In a spring-set holding brake, three of these stand on a 20 mm radius between the electromagnet's pole face and a fixed plate; 30,000 a year. Between pole and plate lie a moving armature 2.8 mm thick and a friction disc 4 mm thick, and the air left over must be 0.12 mm, within 0.03. An M2 screw runs through each spacer from the plate into the magnet. The magnet has a 3.4 mm counterbore 1.5 mm deep round each thread. The armature slides along the spacers on slots 4.56 mm wide and is kept from turning by them. At 1.4 N m of braking each spacer takes about 23 N sideways, half from the armature and half from the plate. Magnetic flux must not bypass the air gap.

This part is a gauge, a guide and a stop at once. The length from pole to plate is 0.12 + 2.8 + 4 = 6.92 mm. It is turned from bar, then ground to that length, because turning alone would use up too much of the 0.03 mm.

303 stainless is practically non-magnetic, so the posts themselves don't bridge the air gap and only the thin screws carry a little flux past it. It also doesn't rust where the armature slides.

The body is 4.5 mm across, which gives the armature 0.06 mm of play. A foot of 3.37 mm, 1.2 mm long, drops into the counterbore. It fixes the position more closely than the screw's clearance could, and stops short of the counterbore's floor so that the shoulder can seat. A turning tool leaves a radius in the corner between foot and shoulder, and the foot has only 0.015 mm of room all round. In a plain corner a radius of 0.1 mm rides on the counterbore's unchamfered edge and lifts the shoulder by about 0.05 mm, more than the 0.03 mm allowed. So the foot has an undercut against the shoulder, 0.3 mm wide and 0.1 mm deep, which takes that radius within the foot's own diameter and leaves a wall of just under 0.5 mm. The bore is 2.2 mm for the M2 screw. Side load gives about 12 MPa of bending in the body at the pole face. Even if the shoulder took none of it, the undercut would see only about 40 MPa.

The model, in CadQuery:

```python
"""Brake spacer."""

import cadquery as cq

SLIP = 0.03
WALL_END = 84
BRAKE_L = 16
AIR_GAP = 0.12
ARMATURE_T = 2.8
FRICTION_T = 4
POLE_Z = WALL_END + BRAKE_L
ARMATURE_Z = POLE_Z + AIR_GAP
FRICTION_Z = ARMATURE_Z + ARMATURE_T
PLATE_Z = FRICTION_Z + FRICTION_T
SPRING_HOLE = 3.4
SPACER_D = 4.5
SPACER_BORE = 2.2
SPACER_L = PLATE_Z - POLE_Z
SPACER_FOOT = 1.2
UNDERCUT_W, UNDERCUT_DEPTH = 0.3, 0.1  # takes the tool's corner radius, so that the shoulder seats


def spacer_line(stock=0.0):
    """From the foot, which stands in a counterbore of the outer pole, to the plate's seat."""
    foot = (SPRING_HOLE - SLIP) / 2
    neck = foot - UNDERCUT_DEPTH
    return [(foot - 0.2, -SPACER_FOOT), (foot, 0.2 - SPACER_FOOT), (foot, -UNDERCUT_W), (neck, -UNDERCUT_W), (neck, 0),
            (SPACER_D / 2, 0), (SPACER_D / 2, SPACER_L + stock)]


result = (
    cq.Workplane("XZ")
    .polyline([(SPACER_BORE / 2, -SPACER_FOOT), *spacer_line(), (SPACER_BORE / 2, SPACER_L)])
    .close()
    .revolve(360, (0, 0, 0), (0, 1, 0))
)
```
